- Job: the bright leaf-shaped emblem on the back of a toy spider robot. Its colour must survive years of handling.
- Datum: x toward the head, y to the left, z up from the floor.
- It lies on a dome of radius 86.4 mm centred at (−4, 0, −16.2).
- Free field on the dome: x from −9 to 33. Round studs leave 29 mm across at x = 11 and 22 mm at x = 27.
- The dome has two openings on the centre line, at x = 4.6 and 22. They taper from about 4.7 to 4.5 mm. Collars under the dome carry them down to the carrier's bars, which bear on the collars' ends.
- A carrier under the dome must be held up by this part. Its bars are 1.5 mm thick, with upper faces at z = 63.2 and 59.3 and 2.5 mm holes on the same axes.
- Tools reach it only from inside the body.
- Needed: 60,000 a year.

The colour must not wear off, so the leaf is moulded in orange ABS and needs no paint.

It is a curved plate 3.6 mm thick, about 38 × 25 mm. Its underside has the dome's 86.4 mm radius, so it beds all over. The upper edge has a 0.6 mm chamfer.

Eight windows go right through. They draw the veins, let the dark dome show, and break up what would be a thick slab prone to sinking.

Two 4.4 mm bosses pass through the dome's openings and end 0.2 mm above the carrier's bars. A screw from below therefore clamps carrier, dome and leaf together before the boss can touch. Each boss has a 1.8 mm pilot, 5.7 mm deep, for a 2.2 mm thread-forming screw. A screw 6.5 mm long enters 6.5 − 1.5 − 0.2 = 4.8 mm. The pilot's lead-in takes 0.3 mm of that and the screw's point about 1.8 mm, so 2.7 mm carries full thread. With ABS at 20 MPa in shear that holds π × 2.2 × 2.7 × 20 ≈ 370 N a screw, far more than fingers can pull. Nothing shows from outside.

The part in CadQuery (millimetres):

```python
"""Leaf."""

import math
import cadquery as cq

DRAFT = 1
CROWN_X, CROWN_TOP, CROWN_R = -4, 73.8, 90  # sphere of the leaf's face; the dome lies under it
LEAF_HIGH = 3.6
LEAF = [(31.6, 0, 6), (28.8, 7.5, 12), (21.5, 12.6, 2), (19, 11.3, 2), (11, 13.3, 22), (3.7, 11.3, 2), (1.3, 12.6, 2), (-6.6, 7, 10)]
LEAF_SCREWS = (4.6, 22)
LEAF_HOLES = [
    [(-3.6, 2, 0.8), (3.2, 2, 0.8), (-0.7, 6.4, 0.8)],
    [(6.1, 2, 0.8), (10.3, 2, 0.8), (3, 10.2, 0.8), (0.6, 8.1, 0.8)],
    [(12.8, 2, 0.8), (17, 2, 0.8), (8.6, 11.3, 0.8), (5.4, 10.1, 0.8)],
    [(20.2, 2.2, 1.5), (27.3, 2.2, 1), (22.5, 8.2, 12), (11.6, 11.6, 0.8)]]
STUD_CARRIER = (8.8, 10.1)  # depths under the leaf's face
PILOT = 1.8
BOSS_D = 4.4
INLAY_PILOT = 5.7


def slope(degrees):
    return math.tan(math.radians(degrees))


def both_sides(half):
    """A whole outline from its left half, front to rear."""
    return half + [(x, -y, r) for x, y, r in reversed(half) if y]


def other_side(corners):
    return [(x, -y, r) for x, y, r in reversed(corners)]


def rounded(corners, z, inset=0):
    """A polygon with rounded corners at height z, moved inward by inset."""
    points, arcs = [cq.Vector(x, y) for x, y, _ in corners], []
    for k, (_, _, r) in enumerate(corners):
        into, out = (points[k] - points[k - 1]).normalized(), (points[(k + 1) % len(points)] - points[k]).normalized()
        turn = math.atan2(into.cross(out).z, into.dot(out))
        inward = cq.Vector(0, 0, 1).cross(into + out).normalized()
        corner = points[k] + inward * (inset / math.cos(turn / 2))
        r = max(r - inset * math.copysign(1, turn), 0.2)
        reach, rise = r * abs(math.tan(turn / 2)), r / math.cos(turn / 2) - r
        arc = (corner - into * reach, corner + inward * math.copysign(rise, turn), corner + out * reach)
        arcs.append([(p.x, p.y) for p in arc])

    outline = cq.Workplane("XY", origin=(0, 0, z)).moveTo(*arcs[0][0])
    for (_, middle, end), following in zip(arcs, arcs[1:] + arcs[:1]):
        outline = outline.threePointArc(middle, end).lineTo(*following[0])
    return outline.wire().val()


def drafted(corners, z0, z1, inset=0, draft=DRAFT):
    """A prism of that outline at z0, narrowing toward z1 by its draft."""
    ends = [(z0, inset), (z1, inset + abs(z1 - z0) * slope(draft))]
    return cq.Workplane(obj=cq.Solid.makeLoft([rounded(corners, z, i) for z, i in ends], True))


def boss(x, y, d, z0, z1, draft):
    """A round feature of diameter d at z0, narrowing toward z1."""
    high = abs(z1 - z0)
    axis = cq.Vector(0, 0, math.copysign(1, z1 - z0))
    return cq.Workplane(obj=cq.Solid.makeCone(d / 2, d / 2 - high * slope(draft), high, cq.Vector(x, y, z0), axis))


def ball(centre, r):
    """A sphere whose seam and poles lie below and beside it."""
    return cq.Workplane(cq.Plane(origin=centre, xDir=(0, 0, -1), normal=(0, 1, 0))).sphere(r)


def crown(below):
    """The sphere that lies so far below the leaf's face."""
    return ball((CROWN_X, 0, CROWN_TOP - CROWN_R), CROWN_R - below)


def pilot_pin(x, y, z0, z1):
    """The form of a cored hole for a thread-forming screw, with a lead-in at z0."""
    pin = boss(x, y, PILOT, z0, z1, 0.5)
    return pin.union(boss(x, y, PILOT + 0.6, z0, z0 + math.copysign(0.3, z1 - z0), 45))


def crown_z(x, y, below):
    return CROWN_TOP - CROWN_R + math.sqrt((CROWN_R - below) ** 2 - (x - CROWN_X) ** 2 - y ** 2)


def leaf_seat(x):
    """Height at which a bar of the carrier bears on the dome's collar."""
    return crown_z(x, 13, STUD_CARRIER[0]) - 0.3


def make_leaf():
    leaf = (
        drafted(both_sides(LEAF), 55, 80, -0.3)
        .intersect(crown(0))
        .faces("%SPHERE").edges().chamfer(0.6)
        .cut(crown(LEAF_HIGH))
    )
    for hole in LEAF_HOLES:
        leaf = leaf.cut(drafted(hole, 76, 58)).cut(drafted(other_side(hole), 76, 58))
    for x in LEAF_SCREWS:
        end = leaf_seat(x) + 0.2
        leaf = leaf.union(boss(x, 0, BOSS_D, crown_z(x, 0, LEAF_HIGH) + 1.2, end, 0.5))
        leaf = leaf.cut(pilot_pin(x, 0, end, end + INLAY_PILOT))
    return leaf


result = make_leaf()
```
